We need a duct that takes air from a radial fan and leads it down over both cylinders of a small opposed twin. Datum: the vertical crank axis, with z = 0 on top of the engine mount; the cylinders lie along y.

- The mount has M4 threads at x ±56, y ±18.
- The flywheel is 104 mm across and starts at z = 3. The fan above it is 100 mm across and ends at z = 28.
- A separate flat lid with the air inlet closes the duct at z = 29, held by the same screws.
- The cooling fins are 72 mm wide, run from 48 to 108 mm out on each side, and have their tops at z = −24. The cylinders end at 112.
- Frame plates stand at y ±40 to ±43. Each has a window for the duct, x ±45, z −107 to +35.

The engine shakes, and the fan turns at 10,200 rpm. We build 100 a year.

The air has to turn from a round fan chamber into two downward ducts, in one light piece. Bent sheet would need many joints, and a mould for this shape is not worth buying for 100 a year, so I print it in PA12 with 2 mm walls.

- The chamber is 108 mm across inside, which leaves 2 mm round the flywheel. A floor ring 2 mm thick stays 1 mm below it and keeps the air from escaping downward under the fan.
- The ducts are 84 mm wide outside, so they pass the 90 mm windows with 3 mm each side. Inside they are 80 mm, 4 mm clear of the fins.
- Beyond the frame plates the side walls reach down to z = −42, so they overlap the fins by 18 mm. The end walls stop at −18.
- Each duct has a 2 mm inner wall across it at y ±45 to ±47, from the floor down to z = −22, with the floor's corners filled out to it. Without this wall, each duct is open toward the crankcase between the floor at z = 0 and the fins' tops at −24. That is 80 × 24 mm, nearly as much as its own 80 × 27 mm section above the floor, so much of the air misses the cylinders. The wall stays 2 mm clear of the frame plate and 2 mm above the fins, which leaves a slit of 80 × 2 mm.
- Four full-height posts, 9.6 mm across, take the screws' clamping force, so the thin walls do not. Each has a section of 56 mm². An M4 screw at its usual 3 N m pulls about 3.75 kN and would load it to 66 MPa, more than the 48 or so that printed PA12 stands. So draw these screws up to 0.6 N m only (750 N, 13 MPa), with thread locker against the engine's shake.

The part in FreeCAD (millimetres):

```python
"""Shroud."""

import FreeCAD as App
import Part
from FreeCAD import Vector

CLEAR = {3: 3.4, 4: 4.5, 5: 5.5, 6: 6.6}
SHROUD_R = 56
SHROUD_H = 29
SHROUD_WALL = 2
DUCT_W = 84
DUCT_REACH = 118
SHROUD_SCREWS = [(x, y) for x in (-56, 56) for y in (-18, 18)]
GAP = 80
PLATE_T = 3
SIDE = GAP / 2 + PLATE_T


def block(xs, ys, zs):
    return Part.makeBox(abs(xs[1] - xs[0]), abs(ys[1] - ys[0]), abs(zs[1] - zs[0]),
                        Vector(min(xs), min(ys), min(zs)))


def shroud_body(inset, z0, z1):
    """The round fan housing and its two ducts, from z0 to z1."""
    x, y = DUCT_W / 2 - inset, DUCT_REACH - inset
    duct = block((-x, x), (-y, y), (z0, z1))
    corners = [e for e in duct.Edges if e.BoundBox.ZLength > (z1 - z0) / 2]
    duct = duct.makeFillet(24 - inset, corners)
    housing = Part.makeCylinder(SHROUD_R - inset, z1 - z0, Vector(0, 0, z0))
    return housing.fuse(duct).removeSplitter()


w = SHROUD_WALL
shroud = shroud_body(0, -42, SHROUD_H)  # with skirts beside the cylinders
shroud = shroud.cut(block((-70, 70), (-SIDE - 2, SIDE + 2), (-50, 0)))
shroud = shroud.cut(block((-DUCT_W / 2 + w + 1, DUCT_W / 2 - w - 1), (-130, 130), (-50, -18)))
shroud = shroud.cut(shroud_body(w, -50, 50))

# the floor under the fan, filled out to the ducts' inner walls
floor = Part.makeCylinder(SHROUD_R - 1, w)
floor = floor.fuse(block((-DUCT_W / 2 + w / 2, DUCT_W / 2 - w / 2), (-SIDE - 2 - w, SIDE + 2 + w), (0, w)))
floor = floor.cut(Part.makeCylinder(35, w)).removeSplitter()
shroud = shroud.fuse(floor).removeSplitter()

for s in (-1, 1):  # the inner walls, which end 2 above the fins
    wall = block((-DUCT_W / 2 + w / 2, DUCT_W / 2 - w / 2), (s * (SIDE + 2), s * (SIDE + 2 + w)), (-22, w))
    shroud = shroud.fuse(wall).removeSplitter()

for x, y in SHROUD_SCREWS:
    shroud = shroud.fuse(Part.makeCylinder(4.8, SHROUD_H, Vector(x, y, 0)))
shroud = shroud.removeSplitter()
for x, y in SHROUD_SCREWS:
    shroud = shroud.cut(Part.makeCylinder(CLEAR[4] / 2, SHROUD_H, Vector(x, y, 0)))

result = shroud.removeSplitter()
Part.show(result)
```
